- Sealed chassis of a 13.6 kg robotic mower, open on top. Datum: ground under the axle's middle; x forward, z up.
- Drives: axle x 0, z 120; 56 mm square flanges on y ±110, fixings on a 46 mm square, Ø42 motors inside.
- Casters: 8 mm stems in Ø10 H7 bush seats, x 342, y ±96, z 132 to 156. A stone pushes each back with 30 N at z 50.
- Cutter: a cup up to Ø77 moves through the floor at x 172; its bellows ties round an Ø84 collar. Lift rods Ø8 at x 108, y ±36.
- Battery, 74 x 136 x 50, enters from below at x -73.
- Main board, x -112 to 70, 164 wide, at z 147.
- Lid: seals on a 3 mm cord lying at z 153.
- Charging studs M5: tail wall, y ±22, z 137.
- Edge motor's M12 socket: right wall, x 208, z 131.
- Vision computer, x 340: its 36 mm square thermal block reaches through the floor to a heat spreader below, sealed by an O-ring 77 x 2 and held by M3 screws on 58 x 49 mm.
- Battery hatch: a foam gasket on the floor's underside, screws at x -100 and -46, y ±84.
- Bumper: a guide on each side under the apron, screws at x 405, y ±63 and ±93.
- Hosed down, outdoors.
- Press limit 650 x 500 mm.
- 30,000 a year.

One moulding has to hold both axles in line and keep water out. Glass-filled polypropylene, 4 mm thick, is stiff and cheap at this volume, and 587 x 358 mm fits the press.

The floor steps from z 70 under the drives to z 106 over the cutter. The battery gets a well of its own, open below, so changing it leaves the lid shut. An apron at z 153 carries the covers and casters.

A caster's 30 N acts 99 mm below the apron, 3 N m, so each tower has two crossed ribs that run out on the apron. Its bush seats are moulded small and reamed, since a drafted core can't give H7.

Two lips form the cord's groove. The lid seats on 17 bosses 2.4 mm above the apron and so squeezes the cord by a fifth. The tool opens vertically; side slides form the drive pads and bores and the hole for the edge motor's socket, and one at the tail the contact seats.

The model, in CadQuery:

```python
"""Tub."""

import math
import cadquery as cq

WHEEL_R = 120
SWIVEL = (342, 96)  # a caster swings clear of the pressed bumper
DECK_X = 172  # the disc, which cuts 220 wide
CUT_LOW = 20
CASTER_DROP = 10
HULL = 4
DRAFT = 1
SLIGHT = 0.6
BIG = dict(clear=4.6, pilot=3.45, boss=8.6)  # ST4.2 thread-forming screw
SMALL = dict(clear=3.2, pilot=2.4, boss=6.2)  # ST2.9 thread-forming screw
RIM_Z = 153  # top of the tub's apron
COVER_POSTS = [(-78, 118, 240), (258, 99, 222)]  # x, y, height of the seat
ARCH_POSTS = [(-110, 116, 224), (131, 143, 186)]
SHELL_POSTS = [(176, 163, 190), (296, 156, 164), (380, 114, RIM_Z)]
CHEEK_POSTS = [(320, 93, 202), (370, 69, 186)]
BUMPER_PIN = (78, 118)  # y, z
LIGHT_SCREWS = [(356, 156), (424, 36)]
SIDE_POSTS = [(160, 170), (160, 131), (253, 168), (253, 134)]
TUB_PLAN = [(-126, 98, 16), (232, 98, 30), (282, 50, 24), (400, 50, 14)]  # outside of the wall at the rim
LOW_FLOOR, HIGH_FLOOR = 70, 106  # undersides: below the drives, and over the deck
TUB_SIDE = [(-140, LOW_FLOOR, 0), (42, LOW_FLOOR, 8), (50, HIGH_FLOOR, 5), (420, HIGH_FLOOR, 0), (420, 200, 0), (-140, 200, 0)]
APRON_PLAN = [(-147, 54, 40), (-134, 129, 8), (112, 129, 6), (122, 152.5, 6), (141, 152.5, 4), (141, 134, 2), (149, 134, 2), (149, 179, 6), (330, 176, 100), (385, 154, 70), (416, 116, 90), (436, 60, 120), (440, 0, 200)]
SEAL_Z = RIM_Z + 2.4
LID_SCREWS = [(-136, 45), (-94, 108), (-40, 108), (40, 108), (130, 108), (220, 108), (300, 60), (388, 60)]
NOSE_SCREW = (410, 0)  # holds the lid's low nose down on the seal
EDGE_SOCKET = (208, 131)
M12_HOLE = 12.3
LEAD_WINDOW = (300, 114, 24, 18)  # in the apron: x, y and sizes
BAY_X = -73
BAY = (78, 140)
BAY_TOP = 124
BATTERY_SOCKET, SOCKET_EARS, SOCKET_Z = (17, 13), 13, 133
HATCH_SCREWS = [(-100, 84), (-46, 84)]
CONTACT_AT = (22, 137)
CONTACT = (60, 20)
CONTACT_EYE = 7
STUD_D = 5
BOARD_Z = 147
BOARD_HOLES = [(-102, 62), (-44, 62), (62, 72)]
CLIP_POST = (84, 83, 178)
GUSSETS = (-58, 62, 86, 146, 186, 226)
SWITCH, SWITCH_PITCH, LIFT_GAP, BUMPER_GAP = (32, 11, 4), 24, 3, 2
HALL_PITCH = 22
HALL_SENSOR = 5.6
HALL_Z = 117
HOME_AT = (136, -51)
HALL_HOME = (HOME_AT[0], HOME_AT[1] - HALL_SENSOR, 90)
COMPUTER_X = 340
COMPUTER_HOLES = (58, 49)
COMPUTER_BLOCK = 36
SPREADER_SEAL = (70, 61, 8)
BUMPER_SEAT = 445
GUIDE_SCREW = (405, 15)
BUMPER_ROD = 152
PAD_Y = 110
PAD_BOLTS = 46
GEARMOTOR_D = 42
TOWER_Z = (132, 156)
TOWER_D = 17
STEM_BUSH = (10, 15, 10)
TOWER_RIB, TOWER_RIB_TURN = (55, 3.2, 16), 30  # reach, thickness and depth of a tower's ribs, and their angle to the y axis
STEM_TOP = TOWER_Z[1] + 1 + CASTER_DROP
LIFT_MAGNET = (10, 3)
LIFT_SWITCH_Z = STEM_TOP + 1 + LIFT_MAGNET[1] + LIFT_GAP
BUMPER_SWITCH = (BUMPER_SEAT - BUMPER_ROD, BUMPER_PIN[0], BUMPER_PIN[1] + 4 + BUMPER_GAP)
CARRIAGE_Z = 105
LIFT_X = 108
ROD_Y = 36
DECK_HOLE = 79
DECK_COLLAR = 84
CUFF = 6
TOP = cq.Plane.XY()
SIDE = cq.Plane.XZ()  # u = x, v = z, level = -y
FRONT = cq.Plane.YZ()  # u = y, v = z, level = x


def slope(degrees):
    return math.tan(math.radians(degrees))


def paired(places):
    """Each place (x, y, ...) and its twin on the right side."""
    return [(p[0], side * p[1], *p[2:]) for p in places for side in (1, -1)]


def whole(half):
    """A closed plan outline from its left half."""
    return [*half, *((u, -v, r) for u, v, r in half[::-1] if v)]


def oblong(length, width, r, u=0, v=0):
    return [(u + a * length / 2, v + b * width / 2, r) for a, b in ((-1, -1), (1, -1), (1, 1), (-1, 1))]


def corners(points):
    """Each corner with its radius and the directions in which the outline arrives and leaves."""
    spots = [cq.Vector(u, v, 0) for u, v, _ in points]
    return [(p, points[k][2], (p - spots[k - 1]).normalized(), (spots[(k + 1) % len(spots)] - p).normalized()) for k, p in enumerate(spots)]


def grown(points, by):
    """The outline moved outward (inward if negative)."""
    way = math.copysign(1, sum(a[0] * b[1] - b[0] * a[1] for a, b in zip(points, [*points[1:], points[0]])))
    out = []
    for p, r, a, b in corners(points):
        q = p + cq.Vector(a.y + b.y, -a.x - b.x, 0) * (way * by / (1 + a.dot(b)))
        out.append((q.x, q.y, r and max(r + by * math.copysign(1, way * a.cross(b).z), 0.4)))
    return out


def outline(points, level=0, plane=TOP):
    """A closed wire through the corners, each rounded by its radius."""
    runs = []
    for p, r, a, b in corners(points):
        half = a.getAngle(b) / 2
        runs.append([p - a * (r * math.tan(half)), p + (b - a).normalized() * (r * (1 / math.cos(half) - 1)), p + b * (r * math.tan(half))] if r else [p])
    runs = [[plane.toWorldCoords((p.x, p.y, level)) for p in run] for run in runs]
    edges = []
    for run, after in zip(runs, [*runs[1:], runs[0]]):
        if len(run) > 1:
            edges.append(cq.Edge.makeThreePointArc(*run))
        edges.append(cq.Edge.makeLine(run[-1], after[0]))
    return cq.Wire.assembleEdges(edges)


def prism(points, start, end, plane=TOP, draft=0):
    """The outline at start, drawn to end, narrowing by the draft on its way."""
    if draft:
        far = grown(points, -abs(end - start) * slope(draft))
        return cq.Solid.makeLoft([outline(points, start, plane), outline(far, end, plane)], True)
    return cq.Solid.extrudeLinear(outline(points, start, plane), [], plane.zDir * (end - start))


def across(points, half=260):
    """A side view drawn right across the mower."""
    return prism(points, -half, half, SIDE)


def peg(u, v, start, end, d, draft=SLIGHT, plane=TOP):
    """A round boss or core pin, d across at start and narrowing by the draft toward end."""
    length = abs(end - start)
    base = cq.Plane(plane.toWorldCoords((u, v, start)), plane.xDir, plane.zDir * math.copysign(1, end - start))
    pin = cq.Solid.makeCone(d / 2, d / 2 - length * slope(draft), length) if draft else cq.Solid.makeCylinder(d / 2, length)
    return pin.moved(cq.Location(base))


def block(x, y, z):
    return cq.Solid.makeBox(x[1] - x[0], y[1] - y[0], z[1] - z[0], cq.Vector(x[0], y[0], z[0]))


def turned(shape, degrees):
    """The shape turned about the z axis."""
    return shape.rotate(cq.Vector(0, 0, 0), cq.Vector(0, 0, 1), degrees)


def several(shapes):
    """Many shapes on one stack, to be joined or cut at once."""
    return cq.Workplane().newObject(list(shapes))


def chimney(x, y, foot, seat, under=HULL):
    """A hollow post, open below, whose screw goes up through its top: the post, and its bore and screw hole."""
    flare = 2 * (seat - foot) * slope(DRAFT)
    return peg(x, y, foot, seat, 14.4 + flare, DRAFT), [peg(x, y, foot - under, seat - HULL, 9.6 + flare, DRAFT), peg(x, y, seat - HULL, seat, BIG["clear"], 0)]


def pedestal(x, y, foot, seat, screw, under=HULL):
    """A hollow post, open below, with a blind boss on top: its bodies, and its bore and pilot hole."""
    neck, flare = seat - 3.8 * screw["pilot"], 2 * (seat - foot) * slope(DRAFT)
    bodies = [peg(x, y, foot, neck, 11.5 + flare, DRAFT), peg(x, y, seat, neck, screw["boss"], -SLIGHT)]
    return bodies, [peg(x, y, foot - under, neck - 2.2, 7 + flare, DRAFT), peg(x, y, seat, neck, screw["pilot"], SLIGHT)]


PADS = [cq.Plane((0, side * PAD_Y, WHEEL_R), (1, 0, 0), (0, side, 0)) for side in (-1, 1)]
LEAN = cq.Vector(math.cos(math.radians(DRAFT)), 0, math.sin(math.radians(DRAFT)))  # square to the tub's drafted wall
CONTACTS = [cq.Plane((TUB_PLAN[0][0] + (RIM_Z - z) * slope(DRAFT), y, z), (LEAN.z, 0, -LEAN.x), LEAN.toTuple()) for _, y, z in paired([(0, *CONTACT_AT)])]  # +z into the tub, +x down
EDGE_PANEL = cq.Plane((EDGE_SOCKET[0], (RIM_Z - EDGE_SOCKET[1]) * slope(DRAFT) - TUB_PLAN[0][1], EDGE_SOCKET[1]), (1, 0, 0), (0, -LEAN.x, -LEAN.z))  # +z out of it
CONTACT_PLAN = oblong(*CONTACT, 3, CONTACT[0] / 2 - CONTACT_EYE)


def square(pitch, other=None):
    return [(a * pitch / 2, b * (other or pitch) / 2) for a in (-1, 1) for b in (-1, 1)]


def circle(d, count, start=0):
    return [(d / 2 * math.cos(t), d / 2 * math.sin(t)) for t in (math.radians(start + 360 * k / count) for k in range(count))]


def band(plan, inner, outer, start, end):
    """A low rib that follows an outline between two offsets."""
    return prism(grown(plan, outer), start, end).cut(prism(grown(plan, inner), start, end))


def lid_screws():
    return [*paired(LID_SCREWS), NOSE_SCREW]


def hall_screws(x, y, turn=0):
    return [(x + u, y + v) for u, v in circle(HALL_PITCH, 2, 90 + turn)]


def guide_screws():
    return paired([(GUIDE_SCREW[0], BUMPER_PIN[0] + side * GUIDE_SCREW[1]) for side in (1, -1)])


def switch_screws(x, y, turn=0):
    return [(x + u, y + v) for u, v in circle(SWITCH_PITCH, 2, turn)]


def bumper_switch_screws():
    return [spot for x, y, _ in paired([BUMPER_SWITCH]) for spot in switch_screws(x, y, 90)]


def lift_switch_screws():
    return [spot for x, y in paired([SWIVEL])[::-1] for spot in switch_screws(x, y, 90)]


def computer_screws():
    return [(COMPUTER_X + x, y) for x, y in square(*COMPUTER_HOLES)]


def basin(depth):
    return prism(grown(whole(TUB_PLAN), -depth), RIM_Z, 60, draft=DRAFT).intersect(across(grown(TUB_SIDE, -depth)))


def battery_bay(depth):
    return prism(oblong(BAY[0] + 2 * depth, BAY[1] + 2 * depth, 3 + depth, BAY_X), LOW_FLOOR, BAY_TOP + depth, draft=DRAFT)


def boss(x, y, root, top, screw, floor=None):
    """A screw boss from root to top, and its pilot hole, which ends at floor."""
    return [peg(x, y, top, root, screw["boss"], -SLIGHT)], [peg(x, y, top, root if floor is None else floor, screw["pilot"], SLIGHT)]


def gusset(x, side):
    """A web between the tub's wall and its apron."""
    wall, under = TUB_PLAN[0][1] - 1.5, RIM_Z - HULL
    web = prism([(side * wall, under, 0), (side * (wall + 30), under, 0), (side * wall, under - 34, 0)], x - 2, x + 2, FRONT)
    return web.intersect(prism(oblong(2.6, 400, 0, x), under, under - 35, draft=SLIGHT))


def guide_web(x, y):
    """Backs a post of a bumper guide against a knock."""
    z, under = BUMPER_PIN[1], RIM_Z - HULL
    web = across([(x, under, 0), (x - 30, under, 0), (x - 5, z + 3, 0), (x, z + 3, 0)])
    return web.intersect(prism(oblong(70, 2.8, 0, x, y), under, z, draft=SLIGHT))


def caster_tower():
    """About the left swivel's axis: a sleeve through the apron, with a seat for a bush at each end. Two crossed ribs stay it to the tub's wall and run out on the apron."""
    (foot, top), od, (reach, thick, deep), under, r = TOWER_Z, STEM_BUSH[0], TOWER_RIB, RIM_Z - HULL, TOWER_D / 2
    rib = across([(-reach, under, 0), (reach, under, 0), (r + 3, under - deep, 0), (-reach, under - deep, 0)])
    rib = rib.intersect(prism(oblong(3 * reach, thick, 0), under, foot, draft=SLIGHT))
    body = peg(0, 0, under, foot, TOWER_D + 0.6, DRAFT).fuse(peg(0, 0, RIM_Z, top, TOWER_D, DRAFT), *(turned(rib, 90 + turn) for turn in (TOWER_RIB_TURN, -TOWER_RIB_TURN)))
    return body, peg(0, 0, foot, top, od, 0)  # reamed H7, as ISO 3547 asks: the bushes come oversize, and keep their play on the stem


def socket_hole(length=0.3):
    return peg(0, 0, -HULL - 0.3, length, M12_HOLE, -1.6, EDGE_PANEL)


def stud_hole(wall):
    return peg(0, 0, HULL + 0.3, -0.3, STUD_D + 0.2, -1.6, wall)


def drive_window(pad):
    """The room under the apron from which a drive goes in; it opens outward by the draft."""
    side, start = pad.zDir.y, TUB_PLAN[0][1] - 2.5
    rise = RIM_Z - HULL - WHEEL_R
    return prism(oblong(62, 2 * rise, 0, 0, WHEEL_R), -side * start, -side * (start + 110), SIDE, -0.7)


plan, apron, under, deck, low = whole(TUB_PLAN), whole(APRON_PLAN), RIM_Z - HULL, HIGH_FLOOR + HULL, LOW_FLOOR + HULL
posts = [chimney(x, y, RIM_Z, z) for x, y, z in paired(COVER_POSTS + ARCH_POSTS + SHELL_POSTS[:2])]
features = [([post], cuts) for post, cuts in posts]
features += [([], [peg(x, y, under, RIM_Z, BIG["clear"], 0)]) for x, y, _ in paired(SHELL_POSTS[2:])]
features += [pedestal(x, y, RIM_Z, z, SMALL) for x, y, z in paired(CHEEK_POSTS)]
features += [pedestal(x, y, deck, BOARD_Z, SMALL) for x, y in paired(BOARD_HOLES[2:])] + [pedestal(x, y, deck, z, SMALL) for x, y, z in paired([CLIP_POST])]
features += [boss(x, y, BAY_TOP + HULL, BOARD_Z, SMALL) for x, y in paired(BOARD_HOLES[:2])]
features += [boss(x, y, deck, HALL_Z, SMALL, HIGH_FLOOR + 2.2) for x, y in hall_screws(*HALL_HOME)]
features += [boss(x, y, RIM_Z, LIFT_SWITCH_Z, SMALL) for x, y in lift_switch_screws()]
features += [boss(x, y, under, BUMPER_SWITCH[2] + SWITCH[2], SMALL) for x, y in bumper_switch_screws()]
features += [boss(BAY_X + x, 0, BAY_TOP + HULL, SOCKET_Z, SMALL, BAY_TOP) for x in (SOCKET_EARS, -SOCKET_EARS)]
features += [([], [peg(x, y, HIGH_FLOOR, deck, 3.4, 0)]) for x, y in computer_screws()]
features += [([peg(x, y, under, RIM_Z - 12, BIG["boss"]), peg(x, y, RIM_Z, SEAL_Z, BIG["boss"], 0)], [peg(x, y, SEAL_Z, RIM_Z - 12, BIG["pilot"], SLIGHT)]) for x, y in lid_screws()]
features += [([peg(x, y, RIM_Z, under + 12, BIG["boss"])], [peg(x, y, under, under + 12, BIG["pilot"], SLIGHT)]) for x, y in paired(SIDE_POSTS)]
features += [([peg(x, y, RIM_Z, under + 8, SMALL["boss"])], [peg(x, y, under, under + 8, SMALL["pilot"], SLIGHT)]) for x, y in paired(LIGHT_SCREWS)]
features += [([peg(x, y, low, LOW_FLOOR + 14.5, BIG["boss"])], [peg(x, y, LOW_FLOOR, LOW_FLOOR + 12.2, BIG["pilot"], SLIGHT)]) for x, y in paired(HATCH_SCREWS)]
features += [boss(x, y, under, BUMPER_PIN[1] + 1.5, BIG, under + 0.5) for x, y in guide_screws()]
features += [([peg(LIFT_X, y, CUT_LOW + CARRIAGE_Z, deck, 13.5, -SLIGHT)], [peg(LIFT_X, y, deck, CUT_LOW + CARRIAGE_Z, 8.04, -SLIGHT), peg(LIFT_X, y, HIGH_FLOOR, deck, 4.4, 0),
              peg(LIFT_X, y, HIGH_FLOOR, HIGH_FLOOR + 2.4, 9, 45)]) for y in (ROD_Y, -ROD_Y)]  # sockets for the guide rods, countersunk below
tower, bush_seat = caster_tower()
features += [([turned(tower, 180 * (y < 0)).translate(cq.Vector(x, y, 0))], [bush_seat.translate(cq.Vector(x, y, 0))]) for x, y in paired([SWIVEL])]

tub = cq.Workplane(obj=basin(0))
tub = tub.union(several([prism(apron, RIM_Z, under, draft=DRAFT)]))
tub = tub.union(several([band(plan, -HULL, -1.2, RIM_Z, SEAL_Z), band(plan, 2.8, 4.6, RIM_Z, SEAL_Z)]))  # lips of the seal's groove
dark_band = prism(grown(apron, -0.3), RIM_Z, RIM_Z + 3.5, draft=DRAFT).cut(prism(grown(apron, -2.4), RIM_Z, RIM_Z + 3.5, draft=-DRAFT))
tub = tub.union(several([dark_band.intersect(prism(oblong(200, 400, 0, 400), RIM_Z, RIM_Z + 5, draft=DRAFT))]))  # dark band over the light guide
tub = tub.union(several([*(gusset(x, side) for x in GUSSETS for side in (1, -1)), *(guide_web(x, y) for x, y in guide_screws())]))
for pad in PADS:
    tub = tub.union(several([peg(0, 0, 0, -14, 52, -DRAFT, pad), *(peg(u, v, 0, -14, BIG["boss"], -DRAFT, pad) for u, v in square(PAD_BOLTS))]))
    tub = tub.union(several([turned(prism(oblong(60, 2.2, 0), 0, -14, draft=-DRAFT), turn).moved(cq.Location(pad)) for turn in (45, -45)]))
tub = tub.cut(several([basin(HULL).cut(battery_bay(HULL))]))
tub = tub.cut(several([battery_bay(0)]))
tub = tub.union(several([peg(DECK_X, 0, deck, deck + CUFF, DECK_COLLAR + 0.1)]))
deck_rib = prism(oblong(54, 2.4, 0, 78), deck, deck + 5, draft=DRAFT)
tub = tub.union(several([turned(deck_rib, turn).translate(cq.Vector(DECK_X, 0, 0)).intersect(basin(1)) for turn in (0, 45, 90, 135, -45, -90)]))  # ribs round the deck opening
tub = tub.cut(several([peg(DECK_X, 0, deck + CUFF, HIGH_FLOOR, DECK_HOLE, -DRAFT), prism(oblong(COMPUTER_BLOCK + 2, COMPUTER_BLOCK + 2, 3, COMPUTER_X), HIGH_FLOOR, deck)]))
tub = tub.cut(several([band(oblong(*SPREADER_SEAL, COMPUTER_X), -1.35, 1.35, HIGH_FLOOR, HIGH_FLOOR + 1.55)]))  # groove for an O-ring 77 x 2
tub = tub.union(several([prism(oblong(2.4, 62, 0, x, side * 140), RIM_Z, RIM_Z + 8, draft=DRAFT) for x, _ in SIDE_POSTS[::2] for side in (1, -1)]))
tub = tub.union(several([body for bodies, _ in features for body in bodies]))
tub = tub.cut(several([cut for _, cuts in features for cut in cuts]))
for pad in PADS:
    tub = tub.cut(several([peg(0, 0, 0, -18, GEARMOTOR_D + 1.6, 0.6, pad), *(peg(u, v, 0, -12.5, BIG["pilot"], SLIGHT, pad) for u, v in square(PAD_BOLTS))]))
    window = drive_window(pad).intersect(block((-40, 40), (-140, 140), (under - 0.5, RIM_Z)))
    tub = tub.cut(several([window.cut(prism(grown(plan, 0.2), 140, RIM_Z))]))
for wall in CONTACTS:  # a frame that keeps each plate from turning, its stud's hole and a seat for an O-ring 5 x 1.5
    frame = prism(grown(CONTACT_PLAN, 1.8), 0.5, -1, draft=4).cut(prism(grown(CONTACT_PLAN, 0.1), 0.5, -1, draft=-4))
    tub = tub.union(several([frame.moved(cq.Location(wall))]))
    tub = tub.cut(several([stud_hole(wall), peg(0, 0, 1.15, -0.3, 8.9, -3, wall)]))
tub = tub.cut(several([prism(grown(oblong(*BATTERY_SOCKET, 1, BAY_X), 0.3), BAY_TOP, BAY_TOP + HULL), socket_hole()]))
tub = tub.cut(several([prism(oblong(length, width, 5, x, y), RIM_Z, under, draft=-DRAFT) for x, y, length, width in paired([LEAD_WINDOW])]))

result = tub
```
